We need weight low in the keel of a free-flooding model submarine: two equal pieces side by side, at least 0.35 kg each, 50 a year in all.

With x forward from the hull's aft joint, each lies in a round trough of 8.2 mm radius. Piece and trim gear together may reach from x 10 to 350. At both ends it carries a stack of 16 mm trim weights on an M4 stud, which takes 43 mm beyond the piece. From below, a keel strap is held to it by an M2.5 screw at x 160, and the tongue of a removable keel piece by another at x 292. That one is undone whenever the forward trim is changed. All this lies in fresh water.

The trough takes a 16 mm round bar, and the studs leave about 250 mm of length. In stainless steel 304, 245 mm weighs 201 mm² × 245 × 7.9 g/cm³ = 0.39 kg. Lead would be shorter for the same weight, but it would not keep a thread that is undone often. Steel does, and it needs no coating in fresh water. But a stainless screw can seize in a stainless thread, so the tongue's screw is greased each time it goes in.

Bright bar already has the right diameter, so the bar is only sawn, drilled and tapped. Each end has an M4 thread 8 mm deep, two diameters, for the trim stud. Two M2.5 threads enter from below, 100 and 232 mm from the aft end, which puts them at x 160 and 292 with the bar starting at x 60. They are 5.5 mm deep and stop short of the bar's middle. The bar is the same for both sides.

The model, in CadQuery:

```python
"""Ballast bar. It lies along x from its aft end at 0, with z up.

The places below are counted from a point 320 mm aft of the hull's aft joint.
"""

import cadquery as cq

TONGUE_SCREW_X = 612
STRAP_X = 480
BAR_D = 16
BAR_FROM = 380
BAR_TO = 625
BAR_THREAD = 5.5
STUD_D = 4
STUD_THREAD = 8


def tap_drill(d):
    return {1.6: 1.25, 2: 1.6, 2.5: 2.05, 3: 2.5, 4: 3.3, 6: 5, 8: 7.25}[d]


def core_depth(d, depth):
    return depth + 2.5 * (d - tap_drill(d))


def tapped(d, depth):
    """A blind tapped hole, up z from the origin: the thread, and the core hole that runs on under it."""
    core = tap_drill(d)
    end = core_depth(d, depth)
    return (
        cq.Workplane("XZ")
        .polyline([
            (0, 0),
            (d / 2, 0),
            (d / 2, depth),
            (core / 2, depth),
            (core / 2, end),
            (0, end + 0.3 * core),
        ])
        .close()
        .revolve(360, (0, 0), (0, 1))
    )


bar = cq.Workplane("YZ").circle(BAR_D / 2).extrude(BAR_TO - BAR_FROM)

for x in (STRAP_X, TONGUE_SCREW_X):
    bar = bar.cut(tapped(2.5, BAR_THREAD).translate((x - BAR_FROM, 0, -BAR_D / 2)))

for x, way in ((0, 1), (BAR_TO - BAR_FROM, -1)):
    stud_hole = tapped(STUD_D, STUD_THREAD).rotate((0, 0, 0), (0, 1, 0), 90 * way)
    bar = bar.cut(stud_hole.translate((x, 0, 0)))

result = bar
```
